Design the neutral electrode of a spark gap for 50 kA lightning current (10/350 µs, about 25 As): the arc leaves a 5 mm channel and burns on it, while the gas blows on through it into a cooling room. From the rim face of the steel cap that carries it, a pocket 18.6 mm across goes 2.4 mm in and ends on a shelf round the 17 mm cooling room; outward, an insulating sleeve with a 17.8 mm recess ends at 0.3 mm, and a 0.1 mm film with a 7 mm bore lies in that recess at 0.6 mm. The electrode must press this film flat while cap and sleeve stay apart, and arc pressure, estimated at 25 MPa, drives it into the cap. Plan for 30,000 a year.

An arc of 25 As would melt steel or plain copper quickly, so this face is tungsten-copper: the tungsten skeleton stays solid at heat that melts copper, and the copper carries the current. The material is dear and hard to cut. The part is therefore a small ring with one step, which can be pressed, sintered and infiltrated, then ground on rim and faces.

The bore is 4 mm against the channel's 5 mm. That leaves a ring of electrode 0.5 mm wide in line with the channel, where the arc can stand, and still lets the gas through.

The rim is 18.5 mm across and 2.4 mm thick. It fills the cap's pocket with 0.05 mm all round for braze, and the shelf behind takes the arc's push.

In front, a boss 17 mm across and 0.6 mm high enters the sleeve's recess by 0.3 mm and presses the film. The other 0.3 mm keeps cap and sleeve apart, so the clamping force goes through the film alone.

CAD program (OpenSCAD, mm):

```openscad
// Nozzle electrode. z = 0 is the boss's face on the film and z rises into the cap, whose rim face lies at z = 0.6.

$fn = 96;

NOZZLE_D = 18.5;
NOZZLE_BORE = 4;
NOZZLE_T = 3;
BOSS_D = 17;
BOSS_H = 0.6;

bore = NOZZLE_BORE / 2;
rim = NOZZLE_D / 2;

// A piece revolved about z from its half section.
module turned(points) {
    rotate_extrude()
        polygon(points);
}

turned([
    [bore, 0],
    [BOSS_D / 2, 0],
    [BOSS_D / 2, BOSS_H],
    [rim, BOSS_H],
    [rim, NOZZLE_T],
    [bore, NOZZLE_T]
]);
```
